A motor's encoder needs a closed cover that also carries its cable connector, in dust and splashes. From the rim's plane rearward, the encoder's base is 112 mm across with a tab 36 wide up to y = 63, its board and sockets reach 31.3, and folded leads reach about 40. The bracket ahead has M4 threads, 6.5 deep behind a 0.8 mm gasket, at (32, 56) and its quarter turns. The connector points up from y = 70, with its axis at 22.2: a 38.1 mm square flange, M3 screws on a 29.4 mm square, and a 28.6 mm body reaching 9 mm inward. There is room for 70 mm behind the rim; 3,000 covers a year.

The cover is a thin-walled cup with a thick pad, made 3,000 times a year: a die casting in A380, with rim and pad milled flat.

It is 45 mm deep with a 3.5 mm end wall, which leaves 41.5 mm inside for the leads. The round wall is 120 mm across outside and 113 mm inside, so it slides over the encoder's base with 0.5 mm a side.

The pad is about 42 mm wide for the connector's flange, with a 4.5 mm wall for the M3 threads and a 29.4 mm hole for its body.

Notches 11 mm deep in the rear corners sink the screw heads. M4 x 40 screws then reach 5.2 mm into the bracket. The columns round them are cored 8 mm wide, which avoids thick metal and leaves only 4.5 mm to drill. The cup tapers by 2° outside and inside, so its wall stays even; the pad tapers by 1° and the hollow behind it by 1.2°.

The part in CadQuery (millimetres):

```python
"""Encoder cover."""

import math
import cadquery as cq

DIE_DRAFT = 2
DIE_STOCK = 0.5
CLEAR = {2: 2.4, 3: 3.4, 4: 4.5, 5: 5.5, 8: 9}
GASKET_GAP = 0.8
FRAME_AT, FRAME_L = 21, 122
BRACKET_AT = FRAME_AT + FRAME_L
BRACKET_L = 39
BOSS_H = 3
BOSS_AT = BRACKET_AT + BRACKET_L + BOSS_H
COVER_AT, COVER_L = BOSS_AT + GASKET_GAP, 45
COVER_R, COVER_HALF, COVER_LUG, COVER_WALL = 60, 63, 38, 3.5
COVER_SCREW = (32, 56)
COVER_NOTCH, COVER_NOTCH_R, COVER_NOTCH_DEEP = (24, 49), 7, 11
COVER_BEVEL_R, COVER_BEVEL_W = 55, 34  # on the rear edge, between the notches
COVER_PAD_HALF, COVER_PAD_TOP, COVER_PAD_SLOPE, COVER_PAD_WALL = 21, 70, 3, 4.5
COVER_BAY, COVER_CORE_D, COVER_CORE_DEEP = 22, 8, 30  # hollows behind the flats and in the corners
SIGNAL_AT = 208
SIGNAL_HOLES, SIGNAL_PANEL_HOLE = 29.4, 29.4
CORNERS = (0, 90, 180, 270)


def lean(height, degrees):
    return height * math.tan(math.radians(degrees))


def turned(point, degrees):
    c, s = math.cos(math.radians(degrees)), math.sin(math.radians(degrees))
    return (point[0] * c - point[1] * s, point[0] * s + point[1] * c)


COVER_SCREWS = [turned(COVER_SCREW, a) for a in CORNERS]
COVER_COLUMNS = COVER_SCREWS + [(-x, y) for x, y in COVER_SCREWS]


def lugged(radius, half, lug, outer=2, inner=4):
    """A circle with four flats standing out of it: the outline of bracket and cover."""

    def reach(v):
        return math.hypot(v.X, v.Y)

    return (
        cq.Sketch()
        .circle(radius)
        .rect(2 * half, 2 * lug)
        .rect(2 * lug, 2 * half)
        .clean()
        .reset()
        .vertices()
        .filter(lambda v: reach(v) > radius + 1)
        .fillet(outer)
        .reset()
        .vertices()
        .filter(lambda v: abs(reach(v) - radius) < 0.01 and min(abs(v.X), abs(v.Y)) > lug - 0.01)
        .fillet(inner)
        .reset()
    )


def rounded(width, length, radius):
    return cq.Sketch().rect(width, length).vertices().fillet(radius).reset()


def corner_notches(corner, radius):
    """Open notches that take off all beyond a corner, on each of the four sides."""
    size = 24
    x, y = corner[0] + size / 2, corner[1] + size / 2
    places = [turned(p, a) for a in CORNERS for p in ((x, y), (y, x))]
    return cq.Sketch().push(places).rect(size, size).reset().vertices().fillet(radius).reset()


def cover_outline():
    return lugged(COVER_R, COVER_HALF, COVER_LUG, 3.5, 3)


def cover_hollow():
    return lugged(COVER_R - COVER_WALL, COVER_HALF - COVER_WALL, COVER_BAY, 3, 3)


def cover_outside():
    """The die casting's skin, with stock on the rim and on the receptacle's pad."""
    top = COVER_PAD_TOP + DIE_STOCK + lean(COVER_L, 1)
    skin = (
        cq.Workplane("XY", origin=(0, 0, -DIE_STOCK))
        .placeSketch(cover_outline())
        .extrude(COVER_L + DIE_STOCK, taper=DIE_DRAFT)
        .faces(">Z")
        .edges()
        .fillet(1.2)
    )

    # the notches narrow downward
    notches = (
        cq.Workplane("XY")
        .placeSketch(corner_notches(COVER_NOTCH, COVER_NOTCH_R))
        .extrude(COVER_NOTCH_DEEP + 1, taper=DIE_DRAFT)
        .rotate((0, 0, 0), (1, 0, 0), 180)
        .translate((0, 0, COVER_L + 1))
    )
    skin = skin.cut(notches)

    bevel = (
        cq.Workplane("XZ")
        .polyline([
            (COVER_BEVEL_R - 1, COVER_L + 1),
            (COVER_HALF, COVER_L + COVER_BEVEL_R - COVER_HALF),
            (COVER_HALF, COVER_L + 1),
        ])
        .close()
        .extrude(COVER_BEVEL_W / 2, both=True)
    )
    for corner in CORNERS:
        skin = skin.cut(bevel.rotate((0, 0, 0), (0, 0, 1), corner + 45))

    pad = (
        cq.Workplane("XY", origin=(0, top - 16 / 2, -DIE_STOCK))
        .placeSketch(rounded(2 * COVER_PAD_HALF + 1, 16, 2))
        .extrude(COVER_L + DIE_STOCK, taper=1)
    )
    foot = COVER_HALF - 3
    slope = COVER_PAD_SLOPE / (COVER_PAD_TOP - foot)
    above = (
        cq.Workplane("YZ")
        .polyline([
            (foot - 10, COVER_L + 10 * slope),
            (foot + 20, COVER_L - 20 * slope),
            (foot + 20, COVER_L + 15),
            (foot - 10, COVER_L + 15),
        ])
        .close()
        .extrude(COVER_PAD_HALF + 10, both=True)
    )
    return skin.union(pad.cut(above))


def cover_inside():
    deep = COVER_L - COVER_WALL + DIE_STOCK
    room = (
        cq.Workplane("XY", origin=(0, 0, -DIE_STOCK))
        .placeSketch(cover_hollow())
        .extrude(deep, taper=DIE_DRAFT)
        .faces(">Z")
        .edges()
        .fillet(1)
    )
    bay = (
        cq.Workplane("XY", origin=(0, COVER_PAD_TOP - COVER_PAD_WALL - 20 / 2, -DIE_STOCK))
        .placeSketch(rounded(2 * COVER_PAD_HALF - 5, 20, 1.5))
        .extrude(deep - 1.5, taper=1.2)
    )
    cores = (
        cq.Workplane("XY", origin=(0, 0, -DIE_STOCK))
        .pushPoints(COVER_COLUMNS)
        .circle(COVER_CORE_D / 2)
        .extrude(COVER_CORE_DEEP, taper=DIE_DRAFT)
    )
    return room.union(bay).union(cores)


# the rim and the pad are machined flat
machined = cq.Workplane("XY").box(2 * COVER_PAD_TOP, 2 * COVER_PAD_TOP, COVER_L + 5, centered=(True, True, False))
cover = cover_outside().cut(cover_inside()).intersect(machined)

screw_holes = (
    cq.Workplane("XY", origin=(0, 0, -1))
    .pushPoints(COVER_SCREWS)
    .circle(CLEAR[4] / 2)
    .extrude(COVER_L + 2)
)
socket = cq.Workplane("XZ", origin=(0, COVER_PAD_TOP, SIGNAL_AT - COVER_AT))
panel_hole = socket.circle(SIGNAL_PANEL_HOLE / 2).extrude(12)
flange_holes = (
    cq.Workplane("XZ", origin=(0, COVER_PAD_TOP, SIGNAL_AT - COVER_AT))
    .rarray(SIGNAL_HOLES, SIGNAL_HOLES, 2, 2)
    .circle(3 / 2)
    .extrude(8)
)

result = cover.cut(screw_holes).cut(panel_hole).cut(flange_holes)
```
